- Brakes the rear wheel of a toy robot's left foot during half of each crank turn, about twice a second.
- Datum: centre of a 3.05 mm plastic peg in the shoe, on which the part rocks. Places are (back, up) in mm.
- Tyre: rubber, 14 mm diameter and 6 mm wide, centre at (18.5, -9).
- Lever: a round nose of 5 mm, in its middle place 12.2 mm above the peg's centre and 4 mm in front of it, moves 2.35 mm back and forth from there. It can press with about 5 N.
- The tyre needs about 3 N to stand still; between strokes it must roll freely.
- A curved keeper in the shoe needs the part to follow the peg closely.
- Moulding tolerances must not jam the lever.
- Floor dust and some damp. 200,000 a year for left feet, and the right feet can use as many again.

A stiff bell crank would either miss the tyre or jam, depending on the mouldings. A spring takes up the difference, so I make the brake from one right angle of spring strip. Stainless 301 needs no plating in a dusty, damp shoe.

The bend has a 1.6 mm inside radius and rocks on the peg. An upright of 16.2 mm passes the nose, and a tail of 22 mm reaches over the top of the tyre. By leverage the tyre gets 5 x 12.2 / 18.5 = 3.3 N.

The strip is 5 mm wide and 0.4 mm thick. At the bend, 61 N mm in that section gives about 460 MPa by plain bending, and an estimated 540 MPa at the worst point, which spring-hard 301 bears. The bend radius is four times the thickness, so the strip forms without cracking.

The piece is stamped and bent in one direction only. It is the same from both sides, so one tool serves both feet.

The part in OpenSCAD (millimetres):

```openscad
// Left brake leaf.

$fn = 96;

LEAF_T = 0.4;
LEAF_W = 5;
LEAF_R = 1.6;
LEAF_UPRIGHT = 16.2;
LEAF_TAIL = 22;

function polar(r, degrees) = r * [cos(degrees), sin(degrees)];

// The side view of the bent strip, with the centre of its bend at the origin.
module strip(upright, tail, thick, inside) {
    outside = inside + thick;
    step = 360 / $fn;
    polygon(concat(
        [[-outside, upright]],
        [for (a = [180 : step : 270]) polar(outside, a)],
        [[tail, -outside], [tail, -inside]],
        [for (a = [270 : -step : 180]) polar(inside, a)],
        [[-inside, upright]]
    ));
}

linear_extrude(height = LEAF_W, center = true)
    strip(LEAF_UPRIGHT, LEAF_TAIL, LEAF_T, LEAF_R);
```
